Design the deck that holds two battery packs in a drone's body. Datum: the body's vertical axis at the deck's underside, x to the right, y to the rear.

- Six M4 standoffs carry it, at (±117.8, ±68) and (±50.9, 126.1).
- Packs: 91 wide, 206 long, 61 high, 2.49 kg each, centred at x = ±50, lying lengthwise on 1 mm pads. Rubber buffers, 2.7 mm thick when squeezed, go at their ends. Two 20 mm straps hold each pack, at y = ±55.
- Two XT90 inlets at (±24, 132), with bodies 22.6 × 11.6 and M3 screws 16 mm either side. Plugs are pushed and pulled with up to 100 N.

It is lowered through a round opening of 320 mm. Packs must not creep lengthwise in flight. We build 300 a year.

One flat sheet can do all of this if its ends turn up, so I laser-cut it from 2.28 mm 5052-H32, which bends well, and no press tool is needed for 300 a year.

Four tabs, 24 mm wide, are bent up at a 2.5 mm inside radius. Their inner faces stand at y = ±105.7: half a pack, 103, plus the 2.7 mm buffer. They sit at x = ±74, outboard, because the middle of the rear edge runs on as a tongue for the inlets. The two rear standoffs are only 28 mm from the inlets' centres, so plug forces go into them and hardly bend the tongue.

Strap slots of 3 × 23 mm lie just outside each pack's flanks. Large windows under the packs save weight. The farthest corner is within 157 mm of the axis, so the tray goes through the opening.

The model, in FreeCAD:

```python
"""Battery tray."""

import FreeCAD as App
import Part
from FreeCAD import Vector
from math import cos, pi, radians, sin

RING_RIB_R = 136
TRAY = 2.28
PILLARS = [(RING_RIB_R * cos(radians(a)), RING_RIB_R * sin(radians(a))) for a in (30, 150, 210, 330, 68, 112)]
PACK = (91, 206, 61)
PACK_X = 50
BAND_Y = 55
BAND = (20, 1.2)
STOP_X, STOP_W, STOP_HIGH, STOP_BEND, BUFFER_SET = 74, 24, 24, 2.5, 2.7  # bent-up ends with rubber buffers hold the packs lengthwise
STOP_Y = PACK[1] / 2 + BUFFER_SET
INLETS, INLET_WINDOW, INLET_HOLES = [(-24, 132), (24, 132)], (23, 12), (-16, 16)  # a standoff beside each inlet takes the push and pull of its plug


def round_corners(plate, r):
    """Fillet the upright edges of a plate."""
    return plate.makeFillet(r, [e for e in plate.Edges if e.BoundBox.ZLength > TRAY / 2])


def rounded_box(x, y, width, height, r):
    box = Part.makeBox(width, height, TRAY, Vector(x - width / 2, y - height / 2, 0))
    return round_corners(box, r)


def slot(x, y, width, height):
    r = height / 2
    c = width / 2 - r
    a, b = Vector(x - c, y - r, 0), Vector(x + c, y - r, 0)
    d, e = Vector(x + c, y + r, 0), Vector(x - c, y + r, 0)
    wire = Part.Wire([
        Part.LineSegment(a, b).toShape(),
        Part.Arc(b, Vector(x + c + r, y, 0), d).toShape(),
        Part.LineSegment(d, e).toShape(),
        Part.Arc(e, Vector(x - c - r, y, 0), a).toShape(),
    ])
    return Part.Face(wire).extrude(Vector(0, 0, TRAY))


def pack_windows(x):
    return [rounded_box(x, 0, 78, 84, 8), slot(x, -79, 70, 20), slot(x, 79, 70, 20)]


def tray_flat(reach):
    """The tray's blank, with its four tabs reaching to y = reach."""
    half = [(94, -96), (126, -76), (126, -58), (100, -30), (100, 30), (126, 58), (126, 76), (94, 96), (50, 96), (62, 144)]
    outline = half + [(-x, y) for x, y in half[::-1]]
    wire = Part.makePolygon([Vector(x, y, 0) for x, y in outline + outline[:1]])
    blank = round_corners(Part.Face(wire).extrude(Vector(0, 0, TRAY)), 8)
    blank = blank.fuse([
        Part.makeBox(STOP_W, 2 * reach, TRAY, Vector(x - STOP_W / 2, -reach, 0))
        for x in (-STOP_X, STOP_X)
    ]).removeSplitter()

    cuts = []
    for x in (-PACK_X, PACK_X):
        cuts += pack_windows(x)
        for dx in (-(PACK[0] + 2.8) / 2, (PACK[0] + 2.8) / 2):
            for y in (-BAND_Y, BAND_Y):
                cuts.append(rounded_box(x + dx, y, 3, BAND[0] + 3, 1))
    cuts.append(slot(0, 108, 70, 18))
    for x, y in INLETS:
        cuts.append(rounded_box(x, y, *INLET_WINDOW, 1))
        for dx in INLET_HOLES:
            cuts.append(Part.makeCylinder(1.7, TRAY, Vector(x + dx, y, 0)))
    for x, y in PILLARS:
        cuts.append(Part.makeCylinder(2.25, TRAY, Vector(x, y, 0)))
    return blank.cut(cuts)


flat = STOP_Y - STOP_BEND


def bend_point(r, angle):
    """A point on the bend, whose axis is at y = flat."""
    return Vector(-STOP_W / 2, flat + r * cos(angle), TRAY + STOP_BEND + r * sin(angle))


outer = [bend_point(STOP_BEND + TRAY, a) for a in (-pi / 2, -pi / 4, 0)]
inner = [bend_point(STOP_BEND, a) for a in (0, -pi / 4, -pi / 2)]
top_outer = Vector(-STOP_W / 2, STOP_Y + TRAY, STOP_HIGH)
top_inner = Vector(-STOP_W / 2, STOP_Y, STOP_HIGH)
profile = Part.Wire([
    Part.Arc(*outer).toShape(),
    Part.LineSegment(outer[2], top_outer).toShape(),
    Part.LineSegment(top_outer, top_inner).toShape(),
    Part.LineSegment(top_inner, inner[0]).toShape(),
    Part.Arc(*inner).toShape(),
    Part.LineSegment(inner[2], outer[0]).toShape(),
])
stop = Part.Face(profile).extrude(Vector(STOP_W, 0, 0))

stops = []
for x in (-STOP_X, STOP_X):
    end = stop.translated(Vector(x, 0, 0))
    stops += [end, end.rotated(Vector(0, 0, 0), Vector(0, 0, 1), 180)]

result = tray_flat(flat).fuse(stops).removeSplitter()
Part.show(result)
```
